A copper busbar, 45 x 5 mm with 2 mm edge radii, is pressed face to face with its neighbours in an earthed housing and needs insulation for 1000 V. Copper faces of neighbouring bars lie 1 mm apart, and each bar's insulation fills half of that. From mid-length the bar is straight to about 258 mm, then slopes away at 20° to a knee at 305 mm; clamping ends at 254 mm. Separate tape will cover the knee and lap 10 mm back onto this insulation, and the lap must not be clamped. One edge has a hollow at mid-length, 10 mm in radius and 2 mm deep, where a 17 mm bush bears on the insulation. The bar runs at 75 °C and reaches about 200 °C, locally 212 °C, after a short circuit. Yearly need: 8,000.

Half of the 1 mm gap gives 0.5 mm, built up from four layers of PTFE film. PTFE is good for 260 °C, so it outlasts the short circuit even at the hot spot by the bush.

The film is wound in one length on the finished bar, so that forming the bends does not strain it. It runs unbroken through the clamped length and over the first bend, and ends on the slope about 283 mm from the middle. The tape's lap then reaches back to about 274 mm, 20 mm outside the clamp, where the bars already stand apart.

At mid-length the film is dressed down into the hollow, which leaves a seat of 9.5 mm radius for the 8.5 mm radius of the bush. It follows the bar's rounded edges, so its own outside corners have a radius of 2.5 mm.

The model, in CadQuery:

```python
"""Outer bar wrap."""

from math import cos, radians, sin, tan
import cadquery as cq

BAR_T = 5
BAR_H = 45
BAR_EDGE_R = 2
BAR_BEND_R = 8
BLADE_PITCH = 17
KNEE_X = 305  # where the blades turn parallel again
OUTER_ANGLE = 20
WRAP_T = 0.5  # four layers of PTFE film, which outlasts 30 kA for 1 s from full load
WRAP_END_X = 308
OUTER_TAPE_L = 26
STACK_PITCH = BAR_T + 2 * WRAP_T
INNER_OFFSET = (BLADE_PITCH - STACK_PITCH) / 2
OUTER_OFFSET = 3 * INNER_OFFSET
PAD_H = 13
ANCHOR_D = 17
ANCHOR_SEAT_R = 10
ANCHOR_DEPTH = (ANCHOR_D - PAD_H) / 2
ANCHOR_CROWN_R = 4  # the seat is rounded across the bar, to spare the film

offset = OUTER_OFFSET
angle = radians(OUTER_ANGLE)
tape_l = OUTER_TAPE_L

# The wrap stops on the slope, tape_l along the centre line from WRAP_END_X, where the tape ends just past the knee
bend_r = BAR_BEND_R + BAR_T / 2
bend_l = bend_r * tan(angle / 2)  # from a corner to where its bend starts
slope_x = KNEE_X - offset / tan(angle)
knee_to_end = tape_l - (WRAP_END_X - KNEE_X - bend_l) - bend_r * angle + bend_l
end_x = KNEE_X - knee_to_end * cos(angle)
end_z = offset - knee_to_end * sin(angle)


def bar_section(film=0):
    """The section of a bar, with so much film on it."""
    return (
        cq.Sketch()
        .rect(BAR_H + 2 * film, BAR_T + 2 * film)
        .vertices()
        .fillet(BAR_EDGE_R + film)
    )


def centre_line():
    """The centre line of the covered stretch, from end to end."""
    bend_x = slope_x + bend_l * cos(angle)
    bend_z = bend_l * sin(angle)
    return (
        cq.Workplane("XZ")
        .moveTo(-end_x, end_z)
        .lineTo(-bend_x, bend_z)
        .tangentArcPoint((-slope_x + bend_l, 0), relative=False)
        .lineTo(slope_x - bend_l, 0)
        .tangentArcPoint((bend_x, bend_z), relative=False)
        .lineTo(end_x, end_z)
        .wire()
    )


def stretch(film=0):
    """The covered stretch of the bar, with so much film on it."""
    start = cq.Plane(
        origin=(-end_x, 0, end_z),
        xDir=(0, 1, 0),
        normal=(cos(angle), 0, -sin(angle)),
    )
    return cq.Workplane(start).placeSketch(bar_section(film)).sweep(centre_line())


def anchor_seat(film=0):
    """The saddle-shaped hollow in the middle of a bar's edge."""
    crown_y = BAR_H / 2 - ANCHOR_DEPTH - ANCHOR_CROWN_R
    return (
        cq.Workplane("XZ", origin=(0, crown_y, 0))
        .moveTo(0, -ANCHOR_CROWN_R - ANCHOR_SEAT_R)
        .circle(ANCHOR_SEAT_R - film)
        .revolve(180, (0, 0, 0), (1, 0, 0))
    )


covered, bare = (stretch(film).cut(anchor_seat(film)) for film in (WRAP_T, 0))

result = covered.cut(bare)
```
